A preloaded pair of angular contact bearings, 32 mm outside, sits in a drive block's bore and must be held there endwise. The outer ring's face lies 2 mm below the block's face, and the block has four M4 threads on a 42 mm circle. A 20 mm ball screw turns through the middle and pushes outward with up to 2036 N. On one of the two axes, urethane buffers leave a radius of 30 mm free. Both axes of a machine need one, so 600 a year, indoors and lightly greased.

What matters is that the cap presses on the bearing and not on the block. Its pilot is therefore 2.2 mm long for a 2 mm recess. The flange stays 0.2 mm off the block, and the screws' whole force clamps the outer rings.

The cap is round throughout, so it is turned from 6061 bar and drilled in a jig. The pilot is 31.9 mm across and slips into the 32 mm bore. The hole is 26 mm, which clears the turning screw by 3 mm all round and keeps the cap off the inner ring.

The flange is 52 mm across and 5.8 mm thick, wide enough for M4 heads on the 42 mm circle and well inside the free radius. At full thrust each screw takes 2036 / 4 = 509 N, or 58 MPa on its 8.8 mm² of thread.

The model, in build123d:

```python
"""Large cap."""

import math
from types import SimpleNamespace as Spec
from build123d import *

X, Y, Z = Vector(1, 0, 0), Vector(0, 1, 0), Vector(0, 0, 1)
SIDES = (-1, 1)
CUT = Mode.SUBTRACT
LOW = (Align.CENTER, Align.CENTER, Align.MIN)
CLEAR = {2.5: 2.9, 3: 3.4, 4: 4.5, 5: 5.5, 6: 6.6, 8: 9, 10: 11}
LARGE = dict(d=20, journal=15, race=32, pair=18, lock=(24, 10), end=12, cap=(52, 6, 42, 4), nut=(39, 47, 62, 46, 50, 5), nut_angles=(30, 150, 210, 330), tail=(15, 9, 14.3, 1.1), height=44, foot=(6, 26), pin=(6, 12))
SMALL = dict(d=12, journal=10, race=26, pair=16, lock=(18, 8), end=8, cap=(40, 5, 33, 3), nut=(24, 30, 40, 30, 32, 4), nut_angles=(45, 135, 225, 315), coupling=(20, 26), pinch=(2.5, 8, 6.5))
Y_DRIVE = Spec(**LARGE, lead=20, thread=860, stub=22, flange=80, spigot=70, pcd=90, bolt=5, shaft=(19, 35), motor=120, coupling=(40, 42), pinch=(4, 16, 13.5), bore=44, width=80, top=40, sink=0)
X_DRIVE = Spec(**LARGE, lead=20, thread=636, stub=22, flange=60, spigot=50, pcd=70, bolt=5, shaft=(14, 30), motor=105, coupling=(34, 42), pinch=(4, 12, 11), bore=38, width=65, top=32, sink=0)
Z_DRIVE = Spec(**SMALL, lead=5, thread=130, stub=16, tail=None, height=21, foot=(4, 16), pin=(4, 8), flange=40, spigot=30, pcd=46, bolt=4, shaft=(8, 25), motor=130, bore=23, width=45, top=20, sink=0)
WIDTH_DRIVE = Spec(**SMALL, lead=4, thread=562, stub=40, tail=(8, 7, 7.6, 0.9), height=76.5, foot=(6, 22), pin=None, flange=56.4, spigot=38.1, pcd=66.7, bolt=4, shaft=(8, 21), motor=56, bore=36, width=60, top=30, sink=24)
for drive in (Y_DRIVE, X_DRIVE, Z_DRIVE, WIDTH_DRIVE):
    drive.neck = drive.pair + drive.lock[1] + 2  # journal with the lock nut's thread
    drive.joint = drive.neck + drive.stub + 2  # middle of the coupling
    drive.length = drive.joint + 2 + drive.shaft[1]  # shoulder to the motor's flange
    drive.floor = drive.bore / 2 + 1
    drive.feet = [(s * drive.foot[1], -z) for s in SIDES for z in (drive.pair + 14, drive.length - 22)]
    drive.pins = [(s * drive.pin[1], -(drive.pair + drive.length - 8) / 2) for s in SIDES] if drive.pin else []
CAP_GAP = 0.2  # under a cap's flange, so that its pilot clamps the outer rings
PILOT = 2


def plane(point, way, across=None):
    return Plane(origin=Vector(point), z_dir=way, x_dir=across or (Y if abs(way.X) > 0.9 else X))


def facing(point, way, across=None):
    return plane(point, way, across).location


def on_z(z, spots):
    return [Vector(x, y, z) for x, y in spots]


def ring(d, angles=(45, 135, 225, 315), middle=(0, 0)):
    return [(middle[0] + d / 2 * math.cos(math.radians(a)), middle[1] + d / 2 * math.sin(math.radians(a))) for a in angles]


def boss(points, way, d, length, mode=Mode.ADD):
    with Locations(*[facing(p, way) for p in points]):
        Cylinder(d / 2, length, align=LOW, mode=mode)


def turned(profile, mode=Mode.ADD):
    """A profile of (radius, z) revolved about z."""
    with BuildSketch(Plane.XZ) as shape:
        Polygon(*profile, align=None)
    revolve(shape.sketch, Axis.Z, mode=mode)


def drill(points, face, d, depth):
    """Holes into the face that looks along `face`."""
    boss(points, -face, d, depth, CUT)


d = Y_DRIVE

rim, t, hole, pilot = d.cap[0] / 2, d.cap[1], d.race / 2 - 3, d.race / 2 - 0.05
with BuildPart() as cap:
    turned([(hole, 0), (pilot - 0.3, 0), (pilot, 0.3), (pilot, PILOT + CAP_GAP), (rim, PILOT + CAP_GAP), (rim, PILOT + t - 0.5), (rim - 0.5, PILOT + t), (hole, PILOT + t)])
    drill(on_z(PILOT + t, ring(d.cap[2])), Z, CLEAR[d.cap[3]], t)

result = cap.part
```
